The battery of a small field robot stands upright in the middle of the floor. The robot has no springs, and rain gets inside. The battery needs a seat that stops it from sliding and gives its straps a hold.

- Battery: 181 x 77 mm, 167 high, 3 kg. It rests on three soft pads, each 38 mm along the battery, 70 across and 5 high, at the middle and 70 mm to either side.
- Two straps, 25 mm wide and 1.4 thick, go over it 35 mm either side of the middle. They must pull it down on the pads.
- The floor has four 4.2 mm holes, 35 mm lengthwise and 22 mm crosswise from the middle.
- Free floor: 104 mm each way lengthwise, 80 crosswise.
- Allow for jolts of 3 g, about 90 N in any direction.
- It must not hold water.
- 40 a year.

A shallow tray with four upturned sides holds the battery's foot all round, and it comes from one laser-cut blank of 1.5 mm aluminium with four bends.

Outside it measures 186 x 84 mm, which leaves the battery 1 mm of play at each end and 2 mm at each side. The sides are 45 mm high. With the pads under it, the battery stands 38 mm deep in the tray; the straps keep it from tipping.

Each long side has two slots, 30 x 5 mm, their middles 20 mm above the floor. A strap's end goes through and loops round the metal above, so it pulls down and not just together.

The four rivet holes match the floor's. They fall between the pads, and the 5 mm pads keep the battery clear of the rivet heads. A 90 N jolt, 90 mm up, pulls the two far rivets with some 70 N each.

The corners are left open. That frees the bends from each other and lets water run out.

The model, in build123d:

```python
"""Battery cradle."""

from build123d import *

Z = Vector(0, 0, 1)
SIDES = (1, -1)  # both ways from the middle
THIN, THIN_R = 1.5, 2.0  # thin aluminium sheet
RIVET_HOLE = 4.2
CRADLE = (186, 84, 45)
CRADLE_SLOT_Z = 20
CRADLE_SLOT_W = 5
STRAP_X = 35
STRAP_W = 25
CRADLE_RIVET_Y = 22


def grid(a, b):
    return [(i * a / 2, j * b / 2) for i in (-1, 1) for j in (-1, 1)]


def pierce(places, d, reach=8):
    with Locations(*places):
        Cylinder(d / 2, 2 * reach, mode=Mode.SUBTRACT)


def folded(plane, face, t, r):
    """The section of a bent sheet: one face runs through these corners, and the metal lies to its left."""
    face = [Vector(p) for p in face]
    ways = [(b - a).normalized() for a, b in zip(face, face[1:])]
    lefts = [Z.cross(w) for w in ways]
    back = [p + (a + b) * (t / (1 + a.dot(b))) for p, a, b in zip(face, lefts[:1] + lefts, lefts + lefts[-1:])]
    with BuildSketch(plane) as sketch:
        Polygon(*face, *reversed(back), align=None)
        for k in range(1, len(face) - 1):
            to_left = ways[k - 1].cross(ways[k]).Z > 0
            for corner, outside in ((face[k], to_left), (back[k], not to_left)):
                fillet(sketch.vertices().sort_by_distance(corner)[0], r + t * outside)
    return sketch.sketch


length, width, height = CRADLE
bend = THIN + THIN_R
with BuildPart() as cradle:
    for plane, span, run in ((Plane.YZ, width / 2, length / 2), (Plane.XZ, length / 2, width / 2)):
        extrude(folded(plane, [(-span, height), (-span, 0), (span, 0), (span, height)], THIN, THIN_R), run - bend, both=True)
    with BuildSketch(Plane.XZ):
        with Locations([(s * STRAP_X, CRADLE_SLOT_Z) for s in SIDES]):
            SlotCenterToCenter(STRAP_W, CRADLE_SLOT_W)
    extrude(amount=width, both=True, mode=Mode.SUBTRACT)
    pierce([Pos(*p) for p in grid(2 * STRAP_X, 2 * CRADLE_RIVET_Y)], RIVET_HOLE)

result = cradle.part
```
